The sheet skirt round a driverless truck has a long scanner slot, and the strip below the slot needs holding between its ends. One small support per side does it; 800 a year.

Measured up from the chassis floor plate and inward from the skirt's inside face:

- The floor plate's edge lies 1 mm inward.
- One M5 screw comes through the skirt, 44 mm up.
- The slot's lower edge is 72 mm up. Stay below 65 mm.
- A castor swings 80 mm inward. Stay within 60 mm.
- A boot may push the skirt inward at the screw with 400 N.

A plain upright plate, welded to the floor, puts a thread exactly where the screw arrives. I cut it by laser from S355, so there is nothing to bend.

It is 30 mm wide and 10 mm thick. The push gives 400 N × 44 mm = 17.6 N·m at the foot. On a section modulus of 500 mm³ that is 35 MPa in the plate. The weld carries more. The plate's outer face touches the skirt and overhangs the floor's edge by 1 mm, so no bead fits there. Beads of 3 mm throat along the inner face and both ends have a modulus of about 143 mm³. That gives 123 MPa, about half of what a fillet weld in S355 may take. The thickness also gives the M5 screw 10 mm of thread, so no nut has to be held behind the skirt.

The plate ends 52 mm up, 8 mm above the screw and 20 mm below the slot. Its top corners are rounded to 6 mm.

The part in build123d (millimetres):

```python
"""Skirt tab. z = 0 is the top of the floor plate; y = 0 is the middle of the tab's thickness, 5 mm inward of the skirt's inside face."""

from functools import cache
from build123d import *

GROUND = 26  # from the ground to the underside of the floor plate
TAB_Z = 82  # the screw, also from the ground
TAB_W = 30
BASE_T = 12
WALL_T = 10
BASE_TOP = GROUND + BASE_T


@cache
def make_skirt_tab():
    with BuildPart() as tab:
        with BuildSketch(Plane.XZ) as flat:
            Rectangle(TAB_W, TAB_Z - BASE_TOP + 8, align=(Align.CENTER, Align.MIN))
            fillet(flat.vertices().group_by(Axis.Y)[-1], 6)
            with Locations((0, TAB_Z - BASE_TOP)):
                Circle(5 / 2, mode=Mode.SUBTRACT)
        extrude(amount=WALL_T / 2, both=True)
    return tab.part


result = make_skirt_tab()
```
